- Closes the top of a square post and gives a lift rope something to pull on.
- Datum: the post's axis, at its sawn top.
- Post: 35 mm square stainless tube, 2 mm wall, corners rounded by 4 mm outside.
- The rope ends in an M8 stud on the axis. It reaches 18 mm below the cap's top and screws into a nut, 14 mm across flats, that is welded under the cap before the cap closes the post.
- Pull: 385 N upward, 770 N if the second post's rope is slack.
- At the upper end of travel the cap meets an 8 mm cross bolt, 13 mm from the axis.
- The post slides in a sleeve, so nothing may stand out past its sides.
- Liquid feed and condensation.
- 300 a year.

The cap is a small plate loaded at its middle. Taken as a strip across the 31 mm opening, 770 N gives 770 × 31 / 4 = 5,970 N mm. Beside the 9 mm hole 24 mm of width remains, and at 4 mm thickness the stress is 93 MPa, well under the 210 MPa proof stress of 304. At 2 mm it would be about 370 MPa.

The plate is 33 mm square, 2 mm smaller than the post. It rests on the middle of the walls and leaves a 1 mm ledge all round, where a weld can lie without standing out into the sleeve. The same metal as the post makes that weld simple and needs no coating.

Corners are rounded by 3 mm to follow the tube. The edge reaches 16.5 mm from the axis, so it meets the stop bolt squarely. Laser cutting makes outline and hole in one step.

The model, in OpenSCAD:

```openscad
// Closes the post; the lift rope's stud goes into a nut beneath it

$fn = 96;

WALL = 2;
PLATE = 4;
CLEAR = 9;  // clearance hole, M8
POST = 35;
RADIUS = 3;
eps = 0.01;

module rounded(width, height, radius) {
    offset(r = radius)
        square([width - 2 * radius, height - 2 * radius], center = true);
}

// Post cap.
module post_cap() {
    difference() {
        linear_extrude(PLATE)
            rounded(POST - WALL, POST - WALL, RADIUS);
        translate([0, 0, -eps])
            cylinder(d = CLEAR, h = PLATE + 2 * eps);
    }
}

post_cap();
```
